The lift drive of a gantry loader sits on a sliding plate, and its pinion must be drawn sideways into a rack until the play is right, then stay there. Design the fixed bar that two adjusting screws pull against.
- The sliding plate is 12 thick and 180 high. Its edge has two M5 threads, 45 above and below the drive's axis, 6 off the mounting face.
- The bar stands on the same face, 4 from that edge, on the side toward the rack. Each adjusting screw gets a 2.5 thick lock nut in that gap.
- The mounting face has two M5 threads, 62 above and below the axis and 14.5 from that edge of the plate.
- If the plate's own screws slipped, the teeth would push it away with up to 2.9 kN in an emergency stop.
- Adjusted from the side with a hexagon key; 120 a year.

Two threads 90 mm apart let the fitter both shift the plate and square it, so the bar spans both and is fixed outside them: 142 mm long with its holding screws 124 mm apart. It is 12 mm thick, level with the plate, which puts the adjusting screws at mid-thickness, 6 mm up.

The pull is 1,450 N a screw at worst, 17 mm from the nearest fixing, so the bar bends under only 25 N m. Aluminium 6061 is enough, milled and anodised.

The bar is 21 mm wide. The adjusting holes go through that width with plain 5.5 mm clearance and a counterbore on the outer side for the head. The screw draws the plate toward the bar, and the thin nut against the inner side locks it. Of the 4 mm gap the nut takes 2.5 mm, so 1.5 mm remain for adjustment. The holding screws are counterbored too, from the front.

The model, in CadQuery:

```python
"""Z jack bar. It is drawn lying: x runs along its upright length from the height of the drive's axis, z = 0 is the mounting face, and +y points away from the sliding plate."""

import cadquery as cq


def both(half, middle=0):
    return [middle - half, middle + half]


CLEAR = {3: 3.4, 4: 4.5, 5: 5.5, 6: 6.6, 8: 9, 10: 11}  # ISO 273
COUNTERBORE = {4: (8, 4.5), 5: (9.5, 5.5), 6: (11, 6.5), 8: (15, 9), 10: (18, 11)}  # for ISO 4762: across, deep
DRIVE_T = 12
Z_BAR = dict(length=142, w=21, screws=both(62), jacks=both(45))


def jack_bar(length, w, screws, jacks):
    """Its two jack screws draw the drive plate, and with it the pinion, toward the rack; a thin nut locks each against the bar."""
    return (
        cq.Workplane("XY")
        .box(length, w, DRIVE_T, centered=(True, True, False))
        .faces(">Z")
        .workplane(centerOption="CenterOfMass")
        .pushPoints([(x, 0) for x in screws])
        .cboreHole(CLEAR[5], *COUNTERBORE[5])
        .faces(">Y")
        .workplane(centerOption="CenterOfMass")
        .pushPoints([(x, 0) for x in jacks])
        .cboreHole(CLEAR[5], *COUNTERBORE[5])
    )


result = jack_bar(**Z_BAR)
```
